A spreader's disc, 410 mm across and 2 mm thick, needs a hub that joins it to its shafts. The datum is the disc's underside. The disc has a 30.5 mm centre hole and an edge that is turned down 12 mm. The driving shaft, 19.96 mm in diameter, comes from below and ends 40 mm under the datum; a 6 mm spring pin 61 mm down fixes it. The agitator's shaft, 20 mm, enters from above to 39 mm under the datum and is held by an M6 bolt 19 mm down. Vanes on the disc reach 268 mm from the axis and should run true to about a millimetre. The hub turns at 370 rpm among fertilizer dust and takes 92 N m if the disc jams. There are 190 mm free below the disc. 600 a year.

Running true is the main demand, and the length on the lower shaft settles it. The hub is 84 mm long, so 44 mm grip that shaft. With 0.07 mm of play the vane tips can wander 0.07 / 44 x 268 = 0.4 mm.

It is turned from S235 at 35 mm diameter, which leaves 7.5 mm of wall round the shafts. A 30 mm spigot, 4 mm long, centres the disc and stands 2 mm above it for the weld.

The order of work matters. The disc's turned-down edge would leave no room for a drill chuck at the upper hole, so both cross holes are drilled first, 6 mm for the spring pin and 6.2 mm for the bolt. Then the hub is welded to the disc. Welding pulls the bore out of shape, so it is reamed from above afterwards, to 20.03 mm. The bore is masked when the black powder coat goes on.

The model, in FreeCAD:

```python
"""Disc hub."""

import FreeCAD as App
import Part
from FreeCAD import Vector

THIN = 2
DISC_Z = 335
DISC_HUB_D, DISC_HUB_L, SPIGOT_D, SPIGOT_L, HUB_PIN_Z, HUB_BOLT_Z, SPRING_PIN_D, SMALL_PIN_HOLE = 35, 84, 30, 4, 272, 314, 6, 6.2
SHAFT_D = 20
SLIP_BORE = SHAFT_D + 0.03


def cross_hole(z, diameter):
    """A hole right through a shaft or tube that runs along z."""
    return Part.makeCylinder(diameter / 2, 200, Vector(-100, 0, z), Vector(1, 0, 0))


body = Part.makeCylinder(DISC_HUB_D / 2, DISC_HUB_L, Vector(0, 0, -DISC_HUB_L))
spigot = Part.makeCylinder(SPIGOT_D / 2, SPIGOT_L)
top_edges = [e for e in spigot.Edges if e.BoundBox.ZMin > SPIGOT_L - 0.01]
spigot = spigot.makeChamfer(0.5, top_edges)
bore = Part.makeCylinder(SLIP_BORE / 2, DISC_HUB_L + SPIGOT_L + 2, Vector(0, 0, -DISC_HUB_L - 1))

hub = (
    body.fuse(spigot)
    .cut(bore)
    .cut(cross_hole(HUB_PIN_Z - DISC_Z + THIN, SPRING_PIN_D))
    .cut(cross_hole(HUB_BOLT_Z - DISC_Z + THIN, SMALL_PIN_HOLE))
)

result = hub
Part.show(result)
```
